Two copper posts carry heater current below a vacuum chamber. A water-cooled bar presses on one side of both; this part presses on the other side and draws them against the bar.

- The posts are upright, 38 mm apart, with flats 10.4 wide and 6 thick.
- Ceramic insulating pads, 14 wide, 20 high and 1 thick, lie on both sides of each post. They are brittle and must be backed over their full area.
- The bar is 25.4 high and 19.05 thick. Its four M3 × 30 screws sit on an 18 wide by 16 high rectangle, centred between the posts, with their heads seated 3.4 below the outer face.
- Each screw is tightened to about 500 N.
- The posts run at about 100 °C. Damp air is possible.
- No screw tip may stand out behind: hands reach in there.

24 pieces a year.

The pads reach 26 mm either side of the centre, so the plate is 54 mm long and backs them with 1 mm to spare. It is 25.4 mm high, like the bar.

The screws sit 10 mm inside the posts, so the plate bends. Each post takes 1,000 N, which makes 10 N·m at the screws. The section there, 19.4 mm net of two holes by 6.35 mm thick, sees 77 MPa. Stainless 304 takes that, stays stiff enough to keep the pads flat, and does not rust beside water fittings.

The thickness also settles the thread. From head seat to plate is 15.65 + 8 = 23.65 mm, so a 30 mm screw fills all 6.35 mm and ends flush. The holes are tapped M3 straight through, and no nuts are needed.

The outline is laser cut with 3 mm corners, and the part is tumbled to take off sharp edges.

The model, in OpenSCAD:

```openscad
// Post yoke.

$fn = 96;

BAR = 25.4;
COOLER_SCREW_PITCH = [18, 16];
YOKE_L = 54;
YOKE_T = 6.35;
CORNER_R = 3;
SCREW_D = 3;

module post_yoke() {
    linear_extrude(YOKE_T)
        difference() {
            offset(r = CORNER_R)
                square([YOKE_L - 2 * CORNER_R, BAR - 2 * CORNER_R], center = true);
            for (x = [-1, 1], y = [-1, 1])
                translate([x * COOLER_SCREW_PITCH[0] / 2, y * COOLER_SCREW_PITCH[1] / 2])
                    circle(d = SCREW_D);  // M3 through
        }
}

post_yoke();
```
